- Holds the swivel of a front caster on an indoor robot and joins it to the frame.
- Datum: the swivel axis, at a level 124 mm above the floor.
- Swivel: a 12 mm stem in two ball bearings, 12 x 28 x 8. Their lower faces lie 3.5 and 25 mm above the datum, with a loose spacer between the outer rings. The stem enters from below, and its top screw, with a 16 mm washer, is reached from above.
- Frame: a flat pad 19 mm inboard of the axis, with two M8 bolts crossing 100 and 135 mm behind it, 62 mm above the datum.
- Room: the caster turns below the datum out to 80 mm. A laser sweep passes 46 mm ahead of the axis.
- Load: up to 600 N upward at the wheel, and in knocks 600 N rearward at its axle, 74 mm below the datum.
- Two a year, dry rooms.

The frame's bolts sit higher than the swivel and behind it, so the arm is a cranked block: a head round the bearings, a rising neck and a flat foot. I mill the outline from 6061 and bore the head from below.

Both bearings go into one 27.99 mm bore, which keeps them in line. A 3 mm lip at the top, open to 23 mm for washer and key, takes the upward load. A circlip groove under the lower bearing keeps the stack in.

The 38 mm width brings the side face onto the pad and leaves 5 mm of wall beside the bearings. The head ends 20 mm ahead of the axis, clear of the laser. The foot is 32 mm high. A rearward knock bends the head hardest, through its two 5 mm walls: 600 N x 0.092 m over 10 x 36² / 6 mm³ is 26 MPa, so bearings and bolts set the size, not strength.

CAD program (CadQuery, mm):

```python
"""Caster arm. Its origin is on the swivel axis, under the head; the arm rises toward +Y."""

import cadquery as cq

CLEAR = {2.5: 2.9, 3: 3.4, 4: 4.5, 5: 5.5, 6: 6.6, 8: 9.0}
GRIP = 0.008  # interference of a bearing's tight ring (k5, N7)
LEAD_IN = 0.5
HEAD_HALF, HEAD_H, HEAD_LOWER, HEAD_UPPER = 20, 36, 3.5, 25
CIRCLIP_GROOVE, CIRCLIP_WIDTH = 29.4, 1.3  # DIN 472 28 x 1.2, under the lower bearing
CASTER_ARM_W, CASTER_ARM_L, CASTER_KNEE, CASTER_ARM_ZS = 38, 150, 85, (46, 78)
CASTER_BOLTS, CASTER_BOLT_Z = (100, 135), 62
BALL = (12, 28, 8)
LIP_D = 23

(low, high), (_, seat, wide) = CASTER_ARM_ZS, BALL

# Corners of the side profile: (y, z, radius)
corners = [
    (-HEAD_HALF, 0, 2),
    (HEAD_HALF + 6, 0, 10),
    (CASTER_KNEE + 6, low, 12),
    (CASTER_ARM_L, low, 4),
    (CASTER_ARM_L, high, 4),
    (CASTER_KNEE - 6, high, 20),
    (HEAD_HALF, HEAD_H, 12),
    (-HEAD_HALF, HEAD_H, 4),
]
arm = (
    cq.Workplane("YZ")
    .polyline([(y, z) for y, z, _ in corners])
    .close()
    .extrude(CASTER_ARM_W / 2, both=True)
)
for y, z, radius in corners:
    arm = arm.edges(cq.selectors.NearestToPointSelector((0, y, z))).fillet(radius)

# Bearing bore with its lead-in, and the lip's opening above it
arm = (
    arm.faces("<Z")
    .workplane(origin=(0, 0, 0))
    .cboreHole(LIP_D, seat - GRIP, HEAD_UPPER + wide)
    .faces("<Z")
    .edges("%CIRCLE")
    .chamfer(LEAD_IN)
)

# Circlip groove
groove = (
    cq.Workplane("XY", origin=(0, 0, HEAD_LOWER - CIRCLIP_WIDTH))
    .circle(CIRCLIP_GROOVE / 2)
    .extrude(CIRCLIP_WIDTH)
)

# Bolt holes across the arm
bolts = (
    cq.Workplane("YZ")
    .pushPoints([(y, CASTER_BOLT_Z) for y in CASTER_BOLTS])
    .circle(CLEAR[8] / 2)
    .extrude(CASTER_ARM_W, both=True)
)

result = arm.cut(groove).cut(bolts)
```
